Design the core of a small drill chuck; 4,000 a year. Distances run rearward from its front face.

- Three 5.45 mm round jaws slide at 14° to the axis, 120° apart. Their centrelines are 2.41 mm off axis at 0 and spread rearward.
- Pressed-on cap: bores 14 mm to 1.5, 15.5 mm to 8, then 15.7 mm from 8.5 to 16.05. It must hold 6.5 N m on the front seat; the rear one only locates.
- A nut turns around you from 16.15 to 23.4; its conical bore grows from 16.0 mm to 18.8 mm at 21.75.
- Thrust race: bore 22.2 mm, back at 26.3, load 4,300 N rearward.
- Sleeve, bore 27 mm, turns on you up to 37.
- Shank: 3/8-24 UNF stub, 13 mm long, its 14 mm collar seating at 39, tightened to 15 N m.
- An M3×12 cap screw from the front enters the stub's end.
- Drill shanks reach 6.35 mm.

Greased, indoors, some chips.

The body needs strength at the thrust shoulder and thread, yet must be drilled at a slant and tapped. I choose 42CrMo4 bar at about 30 HRC, turned, drilled and ground, with no later hardening.

The jaw bores are reamed to 5.5 mm, 0.05 mm over the jaws. They would leave the outside in feather edges, so they come out in two turned grooves, 13.5 mm and 24 mm in diameter. The rear face is a 14° cone, square to the bores, so a drill starts squarely, though about 1 mm of it overhangs the rim.

The front cap seat is 15.54 mm, 0.04 mm tight, to carry the torque. The rear one is 15.71 mm and only locates. The sleeve runs on a 26.9 mm journal.

The tool bore is 7 mm, 15 mm deep. Behind it a web at least 2.5 mm thick takes the screw's head. Beside the jaw bores, 0.4 mm of wall remains at the screw-head bore and 0.8 mm at the shank thread.

The part in OpenSCAD (millimetres):

```openscad
// Body.

$fn = 96;

BODY_BACK = 37;
EDGE = 0.3;
LEAD_IN = 0.5;
PLAY = 0.1;
GAP = 0.2;
CAP_TIGHT = 0.04;
DRILL_POINT = 140;
SLANT = 14;
JAW_OUT = 12.5;
TIP_R = 2.1;
JAW_BORE = 5.5;
JAW_D = 5.45;
THREAD_SINK = 1;
CREST = 0.22;
SLEEVE_BORE = 27;
BALL_D = 2;
BALL_AT = 24;
RACE_BORE = 22.2;
RACE_BACK = 26.3;
SPIGOT_D = 14;
CAP_SEAT_D = 15.5;
CAP_STOP = 1.5;
CAP_SEAT_BACK = 8;
REAR_SEAT_D = 15.7;  // the cap's second seat, which steadies it
REAR_SEAT_FRONT = 12;
REAR_TIGHT = 0.01;  // that seat only locates, so it is barely tight
BOSS_D = 16;
MOUNT_FACE = 39;
BREAK_OUTS = [[13.5, CAP_SEAT_BACK, REAR_SEAT_FRONT], [24, 29, 34]];  // grooves [d, from, to] that the jaw bores come out in
TOOL_BORE = 7;
TOOL_DEPTH = 15;
HEAD_BORE = 5.8;
HEAD_SEAT = 19;
STUB_D = 9.525;
STUB_DRILL = 8.5;
MOUNT_DEPTH = 14.7;
MOUNT_DRILL_DEPTH = 16.5;
MOUNT_MOUTH_D = 10.2;
SCREW_HOLE = 3.4;
TAPER = tan(SLANT);
RACE_FLOOR = BALL_AT + BALL_D / 2;
EPS = 0.01;

// Radius of the cone on which the jaws' round backs lie.
function back_r(z) = TIP_R + (z + JAW_OUT) * TAPER;

function pitch_r(z) = back_r(z) - THREAD_SINK;

function point_length(d) = d / 2 / tan(DRILL_POINT / 2);

// Half section of a hole drilled from above, with the drill's point.
function drilled(d, mouth, floor) =
    [[0, mouth], [d / 2, mouth], [d / 2, floor], [0, floor - point_length(d)]];

function body_outside() =
    let (
        spigot = (SPIGOT_D - PLAY) / 2,
        seat = (CAP_SEAT_D + CAP_TIGHT) / 2,
        journal = (SLEEVE_BORE - PLAY) / 2,
        rear_seat = (REAR_SEAT_D + REAR_TIGHT) / 2,
        neck = pitch_r(RACE_FLOOR) - CREST - GAP,
        race_seat = (RACE_BORE - GAP) / 2
    )
    [
        [spigot, 0], [spigot, CAP_STOP],
        [seat - GAP, CAP_STOP], [seat, CAP_STOP + LEAD_IN],
        [seat, REAR_SEAT_FRONT], [rear_seat, REAR_SEAT_FRONT + LEAD_IN],
        [rear_seat, RACE_FLOOR - (neck - rear_seat) / TAPER],
        [neck, RACE_FLOOR], [race_seat, RACE_FLOOR], [race_seat, RACE_BACK],
        [journal - EDGE, RACE_BACK], [journal, RACE_BACK + EDGE], [journal, BODY_BACK],
        [BOSS_D / 2, BODY_BACK + (journal - BOSS_D / 2) * TAPER],  // the rear face is a cone, square to the jaw bores
        [BOSS_D / 2, MOUNT_FACE - EDGE], [BOSS_D / 2 - EDGE, MOUNT_FACE]
    ];

// Solid of revolution about Z from a half section.
module turned(points) {
    rotate_extrude() polygon(points);
}

module groove(d, front, back) {
    translate([0, 0, front])
        linear_extrude(back - front)
            difference() {
                circle(d = d + 2 * JAW_BORE);
                circle(d = d);
            }
}

module screw_bores() {
    translate([0, 0, -EPS]) {
        cylinder(d = TOOL_BORE, h = TOOL_DEPTH + EPS);
        cylinder(d = HEAD_BORE, h = HEAD_SEAT + EPS);
        cylinder(d = SCREW_HOLE, h = MOUNT_FACE + 2 * EPS);
    }
}

module mount_bore() {
    turned(drilled(STUB_DRILL, MOUNT_FACE + EPS, MOUNT_FACE - MOUNT_DRILL_DEPTH));
    translate([0, 0, MOUNT_FACE - MOUNT_DEPTH])
        cylinder(d = STUB_D, h = MOUNT_DEPTH + EPS);
    translate([0, 0, MOUNT_FACE - MOUNT_MOUTH_D / 2])
        cylinder(r1 = 0, r2 = MOUNT_MOUTH_D / 2 + EPS, h = MOUNT_MOUTH_D / 2 + EPS);
}

module jaw_bore() {
    translate([TIP_R - JAW_D / 2 / cos(SLANT), 0, -JAW_OUT])
        rotate([0, SLANT, 0])
            cylinder(d = JAW_BORE, h = 2 * BODY_BACK);
}

module body() {
    difference() {
        turned(concat([[0, 0]], body_outside(), [[0, MOUNT_FACE]]));

        for (b = BREAK_OUTS)
            groove(b[0], b[1], b[2]);

        screw_bores();
        mount_bore();

        for (angle = [0, 120, 240])
            rotate([0, 0, angle]) jaw_bore();
    }
}

body();
```
